Under the 87 keys of a notebook computer lies a 0.4 mm circuit sheet, and it needs a firm backing that also closes the keyboard from below. The keyboard drops into a well of 267.2 x 100.5 mm. From the well's middle (x/y in mm), the key frame's eight 2 mm pegs come down at −79.7, 26.6, 62 and 115.1/−23.8 and at −101.8, −48.7, 4.4 and 92.9/27.3, and are headed over underneath. Two M2 screws pass up at −66.4/−40.8 and 75.2/27.3.

Posts in the base carry the part from below, and a heat pipe lies 1.3 mm under the circuit sheet. Each key's dome pushes down with about 0.65 N, and harder strokes land here too. Make it for 200,000 keyboards a year.

There is 1.3 mm between the circuit and the heat pipe, so the backing must be thin sheet. I take aluminium 5052-H32, 0.5 mm thick, which leaves 0.8 mm of air over the pipe. The posts below carry the keystrokes, so the sheet only has to span between them.

It is a flat blank of 266.4 x 100 mm with 1 mm corners, 0.4 mm clear of the well at each side and 0.25 mm at front and rear. All ten holes are 2.6 mm, so one punch size does for pegs and screws. That gives the pegs 0.6 mm of play for the frame's moulding tolerance, and is still well covered by their formed heads. The holes are five times as wide as the sheet is thick, which is easy to punch.

At this volume a blanking die pays for itself.

CAD program (CadQuery, mm):

```python
"""Keyboard plate, where it lies in the computer: y = 0 is the computer's front edge and z = 0 the top of its palm rest.
The well's middle is at x = 0, y = 143.75."""

import cadquery as cq

WELL_X, WELL_FRONT, WELL_REAR = 133.6, 93.5, 194
PITCH = 17.7
ROW = 17
FIELD_X, FIELD_Y = 7.5 * PITCH, WELL_FRONT + 1
KEYBOARD, KEYBOARD_AT = (2 * WELL_X - 0.8, WELL_REAR - WELL_FRONT - 0.5), (0, (WELL_FRONT + WELL_REAR) / 2)
PLATE_HOLE = 2.6
PLATE_TOP = -7.8
PLATE_UNDER = -8.3
KEY_SCREWS = [(3.75 * PITCH - FIELD_X, FIELD_Y + ROW / 2), (11.75 * PITCH - FIELD_X, FIELD_Y + 4.5 * ROW)]
KEY_PEGS = [(u * PITCH - FIELD_X, FIELD_Y + (row + 0.5) * ROW) for row, us in ((1, (3, 9, 11, 14)), (4, (1.75, 4.75, 7.75, 12.75))) for u in us]

plate = (
    cq.Workplane("XY", origin=(0, 0, PLATE_UNDER))
    .center(*KEYBOARD_AT)
    .rect(*KEYBOARD)
    .extrude(PLATE_TOP - PLATE_UNDER)
    .edges("|Z")
    .fillet(1)
)
holes = (
    cq.Workplane("XY", origin=(0, 0, PLATE_UNDER))
    .pushPoints(KEY_PEGS + KEY_SCREWS)
    .circle(PLATE_HOLE / 2)
    .extrude(PLATE_TOP - PLATE_UNDER)
)

result = plate.cut(holes)
```
